- Leads a 36 mm tool hose backward past the motors on a robot's elbow.
- Datum: a flat machined pad, and on it the midpoint between two M8 threads 32 mm apart.
- Two hose holders with M10 studs, 10 mm long, are needed on the outer side, in line with that midpoint:
  - one 35 mm outward and 99 mm back from the pad;
  - one 4 mm outward and 351 mm back.
- The line through both holders leans 7° inward, and their seats lie along it.
- In the direction of the threads, the pad ends 36 mm from the datum on one side; on the other, a 20 mm thick motor plate lies on the same face, 37 mm from the datum.
- Load: allow 300 N in any direction at the rear holder, for a snagged hose.
- Moves with the arm; hosed down.
- 400 a year.

Both holders lie on one straight line, so a single strip with a single bend does the job: a foot on the pad and a 360 mm leg, bent by 97° to give the 7° lean.

The snag load sets the thickness. 300 N at 351 mm is 105 Nm. Across the two 9 mm screw holes, 42 mm of the 60 mm width remains. At 10 mm thick that gives 105,000 / 700 = 150 MPa, against 235 MPa yield. At 6 mm it would be over 400 MPa. Ten millimetres also takes the studs' full thread, so the holders need no nuts behind the leg.

The strip is laser-cut from S235, which bends without cracking at the 16 mm inside radius, then drilled and tapped. It is painted against the wash water.

The model, in FreeCAD:

```python
"""Hose bracket.

z = 0 is the pad's face and z points back from it; x points outward and y runs along the line of the two M8 threads.
The origin is where the bend starts, 18 mm outward of the midpoint between those threads; BRACKET_START and HORN_Z are its place on the elbow.
"""

import math
import FreeCAD as App
import Part
from FreeCAD import Vector

PITCH = {3: 0.5, 4: 0.7, 5: 0.8, 6: 1, 8: 1.25, 10: 1.5, 12: 1.75, 16: 2, 20: 2.5, 24: 3}
CLEARANCE = {3: 3.4, 4: 4.5, 5: 5.5, 6: 6.6, 8: 9, 10: 11, 12: 13.5, 16: 17.5, 20: 22, 24: 25}
HORN_Z = -105
BRACKET_W, BRACKET_SHEET, BRACKET_R, BRACKET_L, BRACKET_FOOT, BRACKET_BEND, BRACKET_CLAMPS, BRACKET_START = 60, 10, 16, 360, 40, 97, (70, 324), 215


def polar(r, angle):
    return Vector(r * math.cos(math.radians(angle)), 0, r * math.sin(math.radians(angle)))


def drilled(d, depth, on, spots):
    """Holes that enter the plane from above."""
    down = on.Rotation.multVec(Vector(0, 0, -1))
    return [Part.makeCylinder(d / 2, depth, on.multVec(Vector(x, y, 0)), down) for x, y in spots]


def tapped(size, engaged, on, spots):
    """Threads for screws that go in so far."""
    return drilled(size, engaged + 2 * PITCH[size], on, spots)


LUG_SPOTS = [(BRACKET_START - 18, HORN_Z + z) for z in (-16, 16)]


def bracket_arm():
    """The outer face of the hose bracket's long leg; x runs along it from the bend."""
    along, out, r = polar(1, BRACKET_BEND), polar(1, BRACKET_BEND - 90), BRACKET_R + BRACKET_SHEET
    return App.Placement(Vector(0, 0, r) + out * r, App.Rotation(along, Vector(0, -1, 0), out, "ZXY"))


def hose_bracket_holes():
    foot = App.Placement(Vector(0, 0, BRACKET_SHEET), App.Rotation())
    lugs = [(y - BRACKET_START, z - HORN_Z) for y, z in LUG_SPOTS]
    return drilled(CLEARANCE[8], BRACKET_SHEET + 1, foot, lugs) + tapped(10, BRACKET_SHEET, bracket_arm(), [(x, 0) for x in BRACKET_CLAMPS])


def bent(legs, bends, radius, thick):
    """The section of a bent strip: it starts at the origin along +x, underside down, and bends upward."""
    at, heading, under, over = Vector(0, 0, 0), 0, [], []
    for leg, bend in zip(legs, [*bends, 0]):
        way, up = polar(1, heading), polar(1, heading + 90)
        end = at + way * leg
        under.append(Part.LineSegment(at, end).toShape())
        over.append(Part.LineSegment(at + up * thick, end + up * thick).toShape())
        at = end
        if bend:
            centre = at + up * (radius + thick)
            for side, r in ((under, radius + thick), (over, radius)):
                side.append(Part.Arc(*[centre + polar(r, heading - 90 + bend * f) for f in (0, 0.5, 1)]).toShape())
            heading += bend
            at = centre + polar(radius + thick, heading - 90)
    tip = Part.LineSegment(at, at + up * thick).toShape()
    start = Part.LineSegment(Vector(0, 0, thick), Vector(0, 0, 0)).toShape()
    return Part.Face(Part.Wire([*under, tip, *reversed(over), start]))


section = bent([BRACKET_FOOT, BRACKET_L], [BRACKET_BEND], BRACKET_R, BRACKET_SHEET)
part = section.translated(Vector(-BRACKET_FOOT, -BRACKET_W / 2, 0)).extrude(Vector(0, BRACKET_W, 0))

result = part.cut(hose_bracket_holes())
Part.show(result)
```
